Part of a touch bumper on an indoor robot: a pin that carries one side of a floating segment, lets it be pushed in and stops it coming off.

- Segment: 1.5 mm sheet. An M2.5 × 6 screw through its face fixes the pin square to its back.
- The pin slides in a slot 5.2 wide, 4.2 high and 8 deep, whose far face is 17.5 mm behind the sheet. At rest it must hold the segment there against a spring.
- That spring surrounds the pin, 4.6 mm inside.
- Plates above and below leave 6 mm of height.
- The face screw must be tightened with the pin already in its slot, where no spanner reaches round it.
- Runs dry; 1,440 a year.

The face screw sets the diameter: an M2.5 thread in a 3.92 mm pin leaves 0.7 mm of wall, and in a 3 mm pin it would leave a quarter of a millimetre. At 3.92 the pin also has 0.28 mm of play in the slot's height and passes the spring.

I turn it from 303 stainless, which stands the thin wall and slides dry without rusting. The shank is 17.5 mm long, so the head meets the slot's far face just when the segment is fully out. The head is 5.5 mm across: wider than the slot, and still free between the plates. It is 3 mm thick.

The thread is 7 mm deep and the screw uses 4.5 of it. A 2.5 mm hexagon socket in the head lets a key hold the pin from behind while the face screw is tightened. The front edge is chamfered to find the slot.

The model, in CadQuery:

```python
"""Guide pin."""

import math

import cadquery as cq

PITCH = {2: 0.4, 2.5: 0.45, 3: 0.5, 4: 0.7, 5: 0.8}
CARRIER_GAP = 6
SEGMENT_T = 1.5
PIN_D = 4
PIN_HEAD = 5.5
PIN_HEAD_T = 3
PIN_TAP = 7
PIN_SOCKET = (2.5, 2, 3.2)  # a key holds the pin against its face screw: across flats, depth, drilled depth
GUIDE_BLOCK = (16, 8, CARRIER_GAP)
GUIDE_BLOCK_Y = 15
PIN_L = GUIDE_BLOCK_Y + GUIDE_BLOCK[1] / 2 - SEGMENT_T


def drilled_depth(m, thread):
    """The tap drill goes three pitches deeper than the thread."""
    return thread + 3 * PITCH[m]


def tapped_end(m, thread, z, way):
    """A blind thread in a turned profile, from its mouth at z to the axis."""
    core, deep = (m - PITCH[m]) / 2, z + way * drilled_depth(m, thread)
    return [(m / 2, z), (m / 2, z + way * thread), (core, z + way * thread), (core, deep), (0, deep)]


def key_socket(body, size, z):
    """A hexagon socket down from z, in a hole that is drilled deeper for the chips."""
    across, depth, drilled = size
    hole = cq.Workplane("XY", origin=(0, 0, z - drilled)).circle(across / 2).extrude(drilled)
    hexagon = cq.Workplane("XY", origin=(0, 0, z - depth)).polygon(6, across / math.cos(math.pi / 6)).extrude(depth)
    return body.cut(hole).cut(hexagon)


def lathed(*points):
    """A solid of revolution about z from its (radius, z) corners."""
    return cq.Workplane("XZ").polyline(points).close().revolve(360, (0, 0), (0, 1))


GUIDE_PIN = [(PIN_D / 2 - 0.3, 0), (PIN_D / 2 - 0.04, 0.3), (PIN_D / 2 - 0.04, PIN_L), (PIN_HEAD / 2, PIN_L), (PIN_HEAD / 2, PIN_L + PIN_HEAD_T), (0, PIN_L + PIN_HEAD_T), *tapped_end(2.5, PIN_TAP, 0, 1)[::-1]]

result = key_socket(lathed(*GUIDE_PIN), PIN_SOCKET, PIN_L + PIN_HEAD_T)
```
